Rental crews exchange the battery of a site robot through an opening in its tail. This part closes the opening and holds the 27 kg pack from behind.

- Datum: heights from the ground, widths from the robot's centreline.
- The frame round the opening is flat. It reaches 177 mm to each side, and from 86.5 to 300 mm high. The opening is 300 mm wide, ends at 276 mm and is open below.
- M5 threads in the frame: ±164 at 130 and 228 mm; ±60 at 286 mm.
- The pack's back is flush with the frame, 290 mm wide over upright edges rounded to 8 mm, with M8 threads at ±125, 130 mm high.
- A cabinet door starts at 300.5 mm and must open freely.
- Shock: 800 N rearward from the pack.
- Splashes need not be sealed out, as the hull drains. 100 a year.

Frame and pack lie in one plane, so a flat plate closes the hull and clamps the pack without any fold. I cut it by laser from 1.9 mm DC01 and powder coat it. The edges are brushed first, because crews handle it often.

It is 350 mm wide and runs from 86.5 to 297 mm. That overlaps the opening by 25 mm at each side and 21 mm at the top, and stays 3.5 mm below the cabinet door. The corners are rounded to 6 mm.

Six 5.5 mm holes take the frame's screws and two 9 mm holes the pack's. In a rearward shock the pack's back bears on the plate out to 137 mm from the middle, where its rounded edges begin. The side screws stand only 27 mm further out, so the push reaches them over a short lever, at about 200 N each.

The model, in CadQuery:

```python
"""Battery hatch, drawn lying flat: X runs across from the robot's centreline, Y is the height from the ground, Z the thickness."""

import cadquery as cq

SIDES = (1, -1)
T_SKIN = 1.52
T_BOX = 1.9
CLEAR = {3: 3.4, 4: 4.5, 5: 5.5, 6: 6.6, 8: 9, 10: 11}  # clearance holes, ISO 273 medium
HULL_Y = 175
HULL_LOW = 88
HULL_UNDER = HULL_LOW - T_SKIN
REAR_DECK_TOP = 300
HATCH_SCREWS = [(s * y, z) for s in SIDES for y, z in ((164, 130), (164, 228), (60, 286))]
BATTERY_SCREWS = [(s * 125, 130) for s in SIDES]  # through the hatch into the pack's back; its front slides under a stop

result = (
    cq.Workplane("XY", origin=(0, HULL_UNDER, 0))
    .box(2 * HULL_Y, REAR_DECK_TOP - 3 - HULL_UNDER, T_BOX, centered=(True, False, False))
    .edges("|Z")
    .fillet(6)
    .faces(">Z")
    .workplane(origin=(0, 0, 0))
    .pushPoints(HATCH_SCREWS)
    .hole(CLEAR[5])
    .pushPoints(BATTERY_SCREWS)
    .hole(CLEAR[8])
)
```
